Behind the traverse beam of a take-out robot, cables and an air line need a trough that also carries a moving cable chain and an air filter unit. Take x along the beam, y = 0 at its back face, and z = 0 at 20 mm below its underside: the beam has M5 threads at x = 400, 800, 1,200 and 1,600, z = 43, and a bracket flush with its back has two more at x = 1,742 and 1,792, z = 13. The chain, 100 wide and 36 high, lies centred on y = 62 and is held from below by two M4 screws at x = 1,007, y = 53 and 71; the 0.45 kg air unit hangs underneath on M5 screws at x = 362 and 398, y = 62; cables enter near x = 300, and 400 troughs are needed a year.

The loads are a chain, some cables and a small air unit, spread over 1.5 m, so a channel of 2 mm DC01 sheet is enough. It is laser-cut with all its holes, bent along two lines and powder coated.

It runs from x = 300 to 1,805 and is 120 wide. Inside, the chain has 10 mm beside it at the beam and 6 mm at the outer wall, so it lies guided but free.

The back wall is 53 high, because it must lap the beam and hold the screws at z = 43 with 10 mm of sheet above them. The outer wall is only 30 high, so a driver reaches those four screws over it. The two bracket screws sit lower, at z = 13, and the outer wall has a 10 mm hole opposite each for the driver.

The chain and air unit screw straight to the floor through clearance holes.

The model, in FreeCAD:

```python
"""Traverse tray. y = 0 lies against the back of the tube."""

import FreeCAD as App
import Part
from FreeCAD import Vector

UP = Vector(0, 0, 1)
RIGHT = Vector(1, 0, 0)
BACK = Vector(0, 1, 0)
FRONT = Vector(0, -1, 0)
BOTH = (-1, 1)
CLEAR = {3: 3.4, 4: 4.5, 5: 5.5, 6: 6.6, 8: 9.0}
PEDESTAL_TOP = 334
DECK_T = 8
TUBE_W = 160
TUBE_Z = PEDESTAL_TOP + DECK_T
TRAY_T, TRAY_R = 2, 2
TRAY_X, TRAY_W, TRAY_Z, TRAY_WALLS, TRAY_SCREW_Z = (300, 1805), 120, 322, (53, 30), 43
TRAY_SCREWS = (400, 800, 1200, 1600)
BRACKET_X = 1767
BRACKET_T = 18
BRACKET_HALF = 25
AIR_UNIT_X = 380
AIR_UNIT_HALF = 18
TRAVERSE_CHAIN = (82, 36, 100, 830, 90, 46)
CHAIN_SCREW_IN = 12
CHAIN_SCREW_HALF = 9
TRAVERSE_BEND_X, TRAVERSE_CHAIN_Y = 1085, 142


def drill(shape, points, way, d, depth):
    return shape.cut([Part.makeCylinder(d / 2, depth, Vector(*p), way) for p in points])


def clear(shape, points, way, size, depth):
    """Clearance holes for screws."""
    return drill(shape, points, way, CLEAR[size], depth)


def round_bends(shape, corners, r):
    """Fillets the edges along X that pass through corners (y, z)."""
    middle = sum(TRAY_X) / 2
    centres = [Vector(middle, y, z) for y, z in corners]
    edges = [e for e in shape.Edges if any((e.CenterOfMass - c).Length < 0.01 for c in centres)]
    return shape.makeFillet(r, edges)


def chain_screws(chain):
    """The tapped holes of a chain's fixed end link, in the chain's coordinates."""
    return [(CHAIN_SCREW_IN - chain[4], j * CHAIN_SCREW_HALF, -chain[0]) for j in BOTH]


TRAVERSE_CHAIN_SCREWS = [(TRAVERSE_BEND_X + x, TRAVERSE_CHAIN_Y + y) for x, y, _ in chain_screws(TRAVERSE_CHAIN)]
AIR_UNIT_SCREWS = [(AIR_UNIT_X + i * AIR_UNIT_HALF, TRAVERSE_CHAIN_Y) for i in BOTH]


def tray_bracket_screws():
    return [(BRACKET_X + i * BRACKET_HALF, TUBE_Z - BRACKET_T / 2 + 2) for i in BOTH]


bracket_screws = [(x, z - TRAY_Z) for x, z in tray_bracket_screws()]

section = [
    (0, TRAY_WALLS[0]),
    (0, 0),
    (TRAY_W, 0),
    (TRAY_W, TRAY_WALLS[1]),
    (TRAY_W - TRAY_T, TRAY_WALLS[1]),
    (TRAY_W - TRAY_T, TRAY_T),
    (TRAY_T, TRAY_T),
    (TRAY_T, TRAY_WALLS[0]),
]
profile = Part.makePolygon([Vector(TRAY_X[0], y, z) for y, z in section + section[:1]])
tray = Part.Face(profile).extrude(RIGHT * (TRAY_X[1] - TRAY_X[0]))
tray = round_bends(tray, [(TRAY_T, TRAY_T), (TRAY_W - TRAY_T, TRAY_T)], TRAY_R)
tray = round_bends(tray, [(0, 0), (TRAY_W, 0)], TRAY_R + TRAY_T)

tray = clear(tray, [(x, 0, TRAY_SCREW_Z) for x in TRAY_SCREWS] + [(x, 0, z) for x, z in bracket_screws], BACK, 5, TRAY_T)
tray = drill(tray, [(x, TRAY_W, z) for x, z in bracket_screws], FRONT, 10, TRAY_T)  # for the driver
tray = clear(tray, [(x, y - TUBE_W / 2, 0) for x, y in TRAVERSE_CHAIN_SCREWS], UP, 4, TRAY_T)
tray = clear(tray, [(x, y - TUBE_W / 2, 0) for x, y in AIR_UNIT_SCREWS], UP, 5, TRAY_T)

result = tray
Part.show(result)
```
